A hydraulic pump of 8.5 kg lies lengthwise in the skid under an underwater vehicle. It needs a support along each side, and the skid needs as much lift as those supports can give, down to 800 m.

Heights are from the skid's underside, lengths from the vehicle's middle, positive aft. The pump's side faces stand 65 mm from the centreline, with M8 threads at 90 and 320, 80 high. The supports rest on three cross planks whose tops are 20 high: −350 to −218, −10 to 215, and 320 to 460. A cover lies on top, its underside 140 high, from 90 to 380. M6 screws pass from it down to the planks at 130 and 360, 95 mm off the centreline.

Stay within 138 mm of the centreline, where a thruster's jet begins. To starboard the arm's box stands on the front plank, its back at −239. To port a 9 mm hose crosses at −133, its middle 127 high. Volume: 24 a year.

Support and lift can be one block of buoyancy foam, of a grade rated for 800 m. At 0.35 g/cm³, 4.19 litres lifts 4.19 × (1.025 − 0.35) = 2.8 kg, so a pair offsets 5.7 kg of the skid's weight.

Foam is weak, so the loads must be spread. The pump's 83 N hangs on four M8 screws, each bearing on 60 mm of foam: 21/(8 × 60) = 0.04 MPa. The cover clamps the block down on the planks over its full width.

The block is routed from slab, 60 mm thick, which keeps its outer face 125 mm from the centreline. It runs from −233 to 400, so it rests on all three planks, with 15 mm on the front one. The front slopes up from 62 mm high to the full 140, to pass under the hose: at −133 it is 62 + 78 × 100/145 = 116 high, and the hose's underside is at 122.5.

The cross holes are 9 mm. The upright ones are 10.5 mm for M6 screws, because a drill wanders over 120 mm of foam; they are made in a jig.

CAD program (CadQuery, mm):

```python
"""Bearer. A block of buoyancy foam, clamped between planks and cover. x points aft, y up; z runs across, from a side face and not from the centreline."""

import cadquery as cq

PLATE_T = 20
BEARER_T = 60
BEARER_H = 140
BEARER_ENDS = (-233, 400)
BEARER_SCREWS = (130, 360)
PUMP_Z = 80
PUMP_BOLTS = (90, 320)
CLEAR = {2.5: 2.9, 3: 3.4, 4: 4.5, 5: 5.5, 6: 6.6, 8: 9, 12: 13.5}

front, rear = BEARER_ENDS
part = (
    cq.Workplane("XY")
    .polyline([(front, PLATE_T), (rear, PLATE_T), (rear, BEARER_H), (front + 145, BEARER_H), (front, 62)])
    .close()
    .extrude(BEARER_T)
)
for x, y, radius in [(rear, BEARER_H, 10), (front + 145, BEARER_H, 20), (front, 62, 6)]:
    part = part.edges(cq.selectors.NearestToPointSelector((x, y, BEARER_T / 2))).fillet(radius)

pump_holes = (
    cq.Workplane("XY")
    .pushPoints([(x, PUMP_Z) for x in PUMP_BOLTS])
    .circle(CLEAR[8] / 2)
    .extrude(BEARER_T)
)
screw_holes = (
    cq.Workplane("XZ", origin=(0, BEARER_H, BEARER_T / 2))
    .pushPoints([(x, 0) for x in BEARER_SCREWS])
    .circle(10.5 / 2)
    .extrude(BEARER_H - PLATE_T)
)

result = part.cut(pump_holes).cut(screw_holes)
```
